- Keeps dirt and fingertips out of the middle of a gripper's top, where a wedge moves up and down.
- Top face: flat, 34 wide between bevels, with a 14 mm slot along its length.
- Below it the wedge, 29.5 long at its top, rises to 0.4 under the face. The jaws' inner ends part to a 21 mm gap when open, but the wedge runs in slots that are open in the jaws' tops and then reach 15.25 from the centre.
- Finger pads stand 4 above the face and come to 18 from the centre when the jaws close.
- Threads in the face: M3 on 21 (along the slot) x 23, for countersunk heads Ø5.6.
- No working load; knocks and wiping, greasy dust.
- 1,000 wanted a year.

A flat plate does this job, so it is laser cut from stainless 304, which needs no coating where it gets wiped and knocked.

At 30 mm along the slot it spans the 21 mm gap between the open jaws, covers the 29.5 mm wedge in their slots and still stays 3 mm clear of the finger pads when they close. With the jaws open, only the last 0.25 mm of each slot's mouth shows, too little for a fingertip. At 32 mm across it keeps inside the bevels. The 1.5 mm thickness takes countersinks about 1 mm deep and leaves metal under the heads. The corners are rounded at 4.5 mm, concentric with the screws. Tumbling leaves the upper edge with a 0.4 mm radius, so it doesn't cut a hand.

CAD program (CadQuery, mm):

```python
"""Dust cover."""

import cadquery as cq

DUST_L, DUST_W, DUST_T, DUST_R = 30, 32, 1.5, 4.5
DUST_EDGE_R = 0.4  # left by tumbling
DUST_HOLE_D, DUST_SINK_D = 3.6, 5.7  # for DIN 965 M3


def pair(pitch):
    return [-pitch / 2, pitch / 2]


def grid(x_pitch, y_pitch):
    return [(x, y) for x in pair(x_pitch) for y in pair(y_pitch)]


DUST_HOLES = grid(DUST_L - 2 * DUST_R, DUST_W - 2 * DUST_R)

cover = (
    cq.Workplane("XY")
    .rect(DUST_L, DUST_W)
    .extrude(DUST_T)
    .edges("|Z")
    .fillet(DUST_R)
    .faces(">Z")
    .edges()
    .fillet(DUST_EDGE_R)
    .faces(">Z")
    .workplane()
    .pushPoints(DUST_HOLES)
    .cskHole(DUST_HOLE_D, DUST_SINK_D, 90)
)

result = cover
```
